Pupils use this caliper, so the carrier for its CR2032 cell (20 × 3.2 mm, minus cap down) must stay shut unless two movements are made at once, yet need no tool. It slides into an opening 22.9 mm wide and at least 4.4 mm high in a 1.4 mm end wall, behind which the room widens to 25 mm; the seated cell's axis is 10.1 mm inside that wall's inner face, and two shelves carry the drawer beyond 7.5 mm from its middle. The shelves start 2.8 mm behind the wall, and cheeks on them guide the drawer, 22.6 to 22.8 mm apart; a rib across the room, 9.9 mm inward of the axis and with a slot 3.8 mm wide in its middle that the cell's rim dips into, stops the cell. From below a contact presses on the cap 5.4 mm inward of the axis and up to 5.3 mm off the middle, rising through the level of the drawer's floor from 3 mm inward, and another pushes the cell outward with 1 N; 200,000 are made a year.

Two spring arms make the lock, one on each side. Their barbs overlap the end wall by about 0.75 mm, and both must be pinched before the drawer moves. The arms' tips step in by 1 mm to leave room for fingernails.

It is an ABS injection moulding. Each arm is 1.1 mm thick and about 10 mm long, so freeing a barb strains it by 1.5 × 1.1 × 0.75 / 10² ≈ 1.2% and takes roughly 3 N. The barbs have a slanted lead-in and click home by themselves.

The cell lies in a round pocket with 0.1 mm of clearance on a 1 mm floor. The inner end is slotted 11.4 mm wide, so both contacts reach the cell and the drawer passes over them. The outward push of the contact starts the drawer out once the arms are pinched.

The part in CadQuery (millimetres):

```python
"""Cell drawer. Its barbs catch behind the housing's end wall. Two nails pinch the arms' tips, and the plus contact starts it out.

x runs outward, with the cell's axis at x = 49, y = 0 and the end wall's inner face at x = 59.1; z runs up, with the drawer's underside at z = 3.5.
"""

import cadquery as cq

DRAFT = 0.5
FIT, PLAY = 0.1, 0.25  # clearance a side: between mouldings at rest, and round what moves or is cut
HEAD_X1 = 60.5
FACE_Z = 9.2
WALL = 1.4
CEILING_Z = FACE_Z - WALL
ROOM_X1 = HEAD_X1 - WALL
CELL_D = 20
CELL_H = 3.2
CELL_X, CELL_Z = 49, CEILING_Z - CELL_H
TRAY_R, TRAY_Y, TRAY_T = 11.2, 7.5, 1  # half widths round the cell and at the front, and the floor
TRAY_Z = CELL_Z - FIT - TRAY_T
NOSE_X, NOSE_Y = 47, 5.7  # the slot that passes both contacts
ARM_T, ARM_STEP, BARB, BARB_L = 1.1, 1, 1, 2.4  # each arm's tip steps in, to leave room for a nail
SHELF_X1 = 56.3


def level(z):
    return cq.Workplane("XY", origin=(0, 0, z))


catch, front, inner = ROOM_X1 - PLAY, HEAD_X1 - PLAY, TRAY_R - ARM_T
height = CEILING_Z - FIT - TRAY_Z
reach = 20  # length of the cutters that run out past the tray's ends

# Tray with a spring arm on each side
tray = (
    level(TRAY_Z)
    .moveTo(CELL_X, -TRAY_R)
    .lineTo(front, -TRAY_R)
    .lineTo(front, TRAY_R)
    .lineTo(CELL_X, TRAY_R)
    .threePointArc((CELL_X - TRAY_R, 0), (CELL_X, -TRAY_R))
    .close()
    .extrude(height, taper=DRAFT)
)
# The barbs' ramps start inside the arms
barbs = (
    level(TRAY_Z)
    .polyline([
        (catch - 2 * BARB_L + 0.5, TRAY_R - BARB),
        (front, TRAY_R - BARB),
        (front, TRAY_R + BARB),
        (catch - 0.5, TRAY_R + BARB),
    ])
    .close()
    .extrude(height, taper=DRAFT)
    .mirror("XZ", union=True)
)
nose = (
    level(TRAY_Z)
    .center(NOSE_X - reach / 2, 0)
    .placeSketch(cq.Sketch().rect(reach, 2 * NOSE_Y).vertices().fillet(0.6))
    .extrude(height, taper=-DRAFT, combine=False)
)
gaps = (
    level(TRAY_Z)
    .center(CELL_X + reach / 2, (TRAY_Y + inner) / 2)
    .placeSketch(cq.Sketch().rect(reach, inner - TRAY_Y).vertices().fillet(0.6))
    .extrude(height, taper=-DRAFT, combine=False)
    .mirror("XZ", union=True)
)
# Behind the end wall, the arms stop at the catch
ends = (
    level(TRAY_Z)
    .moveTo(catch, inner - 0.6)
    .rect(5, 5, centered=False)
    .extrude(height, taper=-DRAFT)
    .mirror("XZ", union=True)
)
tips = (
    level(TRAY_Z)
    .polyline([
        (catch - ARM_STEP - (TRAY_R - inner), TRAY_R - ARM_STEP),
        (catch - ARM_STEP, inner - ARM_STEP),
        (front, inner - ARM_STEP),
        (front, TRAY_R - ARM_STEP),
    ])
    .close()
    .extrude(height, taper=DRAFT)
    .mirror("XZ", union=True)
)
drawer = tray.union(barbs).cut(nose).cut(gaps).cut(ends).union(tips)

# Pocket for the cell
pocket = (
    cq.Workplane(cq.Plane(origin=(CELL_X, 0, TRAY_Z + TRAY_T), xDir=(-1, 0, 0), normal=(0, 0, 1)))
    .circle(CELL_D / 2 + FIT)
    .extrude(CELL_H, taper=-DRAFT)
)
shelf = (
    level(TRAY_Z + TRAY_T)
    .center((CELL_X + SHELF_X1) / 2, 0)
    .rect(SHELF_X1 - CELL_X, 2 * (TRAY_Y + PLAY))
    .extrude(CELL_H, taper=-DRAFT)
)
result = drawer.cut(pocket.union(shelf))
```
